A silicon diode chip would tire its solder if it were joined straight to a copper conductor, because copper expands much more. This part goes between them on the chip's anode side. Datum: the chip's centre.

- Chip: 16 x 16 x 0.4 mm. A glassed groove 0.7 mm wide runs round the anode's edge; this part must not reach it.
- Other side: a flat copper strip at least 15 mm wide.
- Both faces are soldered.
- Current 173 A rms. In half of the places the chip's 110 W also leaves through this part, which may cost 5 K at most.
- The chip's rim stands at up to 1600 V against the copper strip. At least 0.6 mm of gel must separate them.
- −40 to 150 °C, thousands of cycles.
- 300,000 a year.

Molybdenum expands by about 5 millionths per kelvin, close to silicon's 3 and far from copper's 17, and it conducts heat well. Solder doesn't wet it readily, so it is nickel plated.

The groove leaves a 14.6 mm square of anode. A 13.5 mm square plate covers most of it and stays 0.55 mm clear of the groove on each side.

The thickness is 0.8 mm, and it works both ways. It holds the copper strip at least 0.8 mm off the chip's rim, above the 0.6 mm asked. The heat loses 110 W × 0.8 mm / (138 W/m·K × 182 mm²) = 3.5 K in it; 1.2 mm would lose 5.3 K and miss the limit.

The plate is blanked from strip, with 0.8 mm corner radii.

The part in FreeCAD (millimetres):

```python
"""Die plate. Z = 0 is its face on the anode, 0.2 mm above the chip's centre; Z points away from the chip."""

import FreeCAD as App
import Part
from FreeCAD import Vector

PLATE, PLATE_T, PLATE_R = 13.5, 0.8, 0.8                    # molybdenum on the anode, inside the moat
length = PLATE
width = PLATE
radius = PLATE_R
thickness = PLATE_T

flat = Part.makeBox(length, width, thickness, Vector(-length / 2, -width / 2, 0))
corners = [e for e in flat.Edges if e.BoundBox.ZLength > thickness / 2]
flat = flat.makeFillet(radius, corners)

result = flat
Part.show(result)
```
